Needed: the wheel that a motor's pinion drives, at one third of its speed. The pinion has 14 teeth, module 1, 20° pressure angle, 20° right-hand helix and a profile shift of +0.2. It is 14 mm wide, and its axis is 29.80 mm away.

The wheel sits on a 16.03 mm ground seat against a 22 mm shoulder, with a 5 x 5 x 12 key. From that shoulder to the next bearing there are 14 mm, and the pinion starts 1 mm in front of the shoulder. A fixed pillar leaves 26 mm of radius. Torque on the wheel is 7.9 N m, 17.5 N m at peak, in both directions at 467 rpm, in grease for the life of the unit. The yearly number is 6,000.

Three times 14 gives 42 teeth, left-handed. The pinion's +0.2 shift is answered with −0.2, so the pair runs at its standard centre distance of 29.80 mm. Over the tips the wheel measures 46.3 mm, which leaves nearly 3 mm to the pillar.

A face of 12 mm lies inside the pinion's 14 mm with 1 mm to spare at each end, and leaves 2 mm to the bearing. At peak the teeth carry 17.5 / 0.02235 = 783 N, or 65 N/mm² of face times module. Case-hardened 16MnCr5 takes that and resists wear.

The blank is a plain turned disc, hobbed, hardened and ground in the bore. With 16.00 mm in the bore it presses onto the seat by 0.03 mm. More than 10 mm of steel remains between keyway and tooth roots, so no hub is needed.

CAD program (build123d, mm):

```python
"""First wheel, about the z axis: the shaft's shoulder lies at z = 102, and the next bearing at z = 116."""

import math
from build123d import *

LEAD_IN = 0.5  # chamfer at both ends of the bore and of the teeth's tips


def polar(radius, angle):
    return radius * math.cos(math.radians(angle)), radius * math.sin(math.radians(angle))


def lean(depth, angle):
    return depth * math.tan(math.radians(angle))


PRESSURE_ANGLE, BACKLASH = 20, 0.05  # each gear's teeth are this much thin
WHEEL = dict(module=1, teeth=42, helix=-20, shift=-0.2, front=102, width=12)


def pitch_r(gear):
    return gear["module"] * gear["teeth"] / 2 / math.cos(math.radians(gear["helix"]))


def tip_r(gear):
    return round(pitch_r(gear) + gear["module"] * (1 + gear["shift"]), 2)


def back(gear):
    return gear["front"] + gear["width"]


def twist(gear, length):
    return math.degrees(lean(length, gear["helix"]) / pitch_r(gear))


WHEEL_KEY = (5, 12, 3, 2.3)
WHEEL_BORE = 16


def outline(points, plane=Plane.XZ):
    """A closed sketch through the points; a third number rounds that corner."""
    with BuildSketch(plane) as sketch:
        Polygon(*[p[:2] for p in points], align=None)
        for p in points:
            if len(p) > 2:
                fillet(sketch.vertices().sort_by_distance((p[0], p[1], 0))[0], p[2])
    return sketch.sketch


def turned(points):
    """The solid of revolution of (radius, z) points."""
    with BuildPart() as solid:
        revolve(outline(points), axis=Axis.Z)
    return solid.part


def tooth_gap(gear):
    """The room between two helical teeth; a tooth lies on +x at the front face."""
    r, m, helix = pitch_r(gear), gear["module"], math.radians(gear["helix"])
    slope = math.atan(lean(1, PRESSURE_ANGLE) / math.cos(helix))
    base, root, top = r * math.cos(slope), r - m * (1.25 - gear["shift"]), tip_r(gear) + 0.2 * m
    thick = (m * (math.pi / 2 + 2 * lean(gear["shift"], PRESSURE_ANGLE))) / math.cos(helix) - BACKLASH

    def half_gap(radius):
        roll = math.acos(min(base / radius, 1))
        return 180 / gear["teeth"] - math.degrees(thick / 2 / r + math.tan(slope) - slope - math.tan(roll) + roll)

    foot = max(base, root + 0.2 * m)
    radii = [foot + (top - foot) * (k / 5) ** 1.5 for k in range(6)]
    flank = [polar(radius, half_gap(radius)) for radius in radii]
    other = [(x, -y) for x, y in flank]
    corner = polar(root, 0.7 * half_gap(foot))
    with BuildSketch(Plane.XY.offset(gear["front"] - 0.5).rotated((0, 0, 180 / gear["teeth"] - twist(gear, 0.5)))) as gap:
        with BuildLine():
            Spline(*flank)
            Spline(*other)
            Line(flank[-1], other[-1])
            Polyline(flank[0], corner, (corner[0], -corner[1]), other[0])
        make_face()
    return Solid.extrude_linear_with_rotation(gap.sketch.face(), (0, 0, gear["front"] - 0.5), (0, 0, gear["width"] + 1), twist(gear, gear["width"] + 1))


def nose(d, z, way, size=LEAD_IN):
    """The chamfered end of a diameter that runs on in the direction of way."""
    return [(d / 2 - size, z), (d / 2, z + way * size)][::way]


gear = WHEEL
bore = WHEEL_BORE
key = WHEEL_KEY

front, rear, tip = gear["front"], back(gear), 2 * tip_r(gear)
with BuildPart() as wheel:
    add(turned([(bore / 2, front + LEAD_IN), (bore / 2 + LEAD_IN, front), *nose(tip, front, 1), *nose(tip, rear, -1), (bore / 2 + LEAD_IN, rear), (bore / 2, rear - LEAD_IN)]))
    with Locations((0, 0, front)):
        Box(bore / 2 + key[3], key[0], gear["width"], align=(Align.MIN, Align.CENTER, Align.MIN), mode=Mode.SUBTRACT)
    with PolarLocations(0, gear["teeth"]):
        add(tooth_gap(gear), mode=Mode.SUBTRACT)

result = wheel.part
```
